- Sits loose between the lock screw of a vise's swivel base and the rim of an iron plate that turns with the vise.
- Datum: swivel axis; the lock's axis is horizontal and radial.
- Rim: a cone of radius 73 mm at the lock's height, leaning 20° and narrowing upward.
- Hole in the base: plain Ø10.2 from radius 73.2 to 76, then M12 thread outward to 98. The shoe is put in from inside, before the base is lowered over the plate.
- Screw: flat Ø8.5 end, which turns while it presses with about 4 kN.
- The rim must not be scored or dented, and it slides past the shoe when the lock is slack.
- Quantity: 3,000 a year.

A turning screw end would score the rim, so the shoe takes the rubbing and only pushes. It is a 10 mm brass rod, which passes the M12 thread's 10.2 mm core and slides in the plain end of the hole.

One end is square for the screw. The other is sawn at 20° to lie along the cone, with the long side up. That slant also keeps the shoe from turning with the screw.

The flat face meets the round rim along a line, at an estimated 300 MPa under 4 kN, still to be tested. Brass is softer than the iron rim, so if anything beds in, it should be this cheap piece.

On its axis it is 6 mm long, so its outer end stands 3 mm out in the threaded part, where the screw's end reaches it. Sawing and tumbling are all it needs.

CAD program (CadQuery, mm):

```python
"""Lock shoe. Along z from the end that the screw pushes; the slanted face lies on the rim, which keeps it from turning."""

import math

import cadquery as cq

RIM_CONE = 20
SHOE_D, SHOE_LONG = 10, 6  # keeps the turning point off the rim

rise = SHOE_D * math.tan(math.radians(RIM_CONE))

# everything above the slanted face
above = (
    cq.Workplane("XZ")
    .polyline(
        [
            (-SHOE_D, SHOE_LONG - rise),
            (SHOE_D, SHOE_LONG + rise),
            (SHOE_D, 3 * SHOE_LONG),
            (-SHOE_D, 3 * SHOE_LONG),
        ]
    )
    .close()
    .extrude(SHOE_D, both=True)
)

shoe = cq.Workplane("XY").circle(SHOE_D / 2).extrude(2 * SHOE_LONG).cut(above)

result = shoe
```
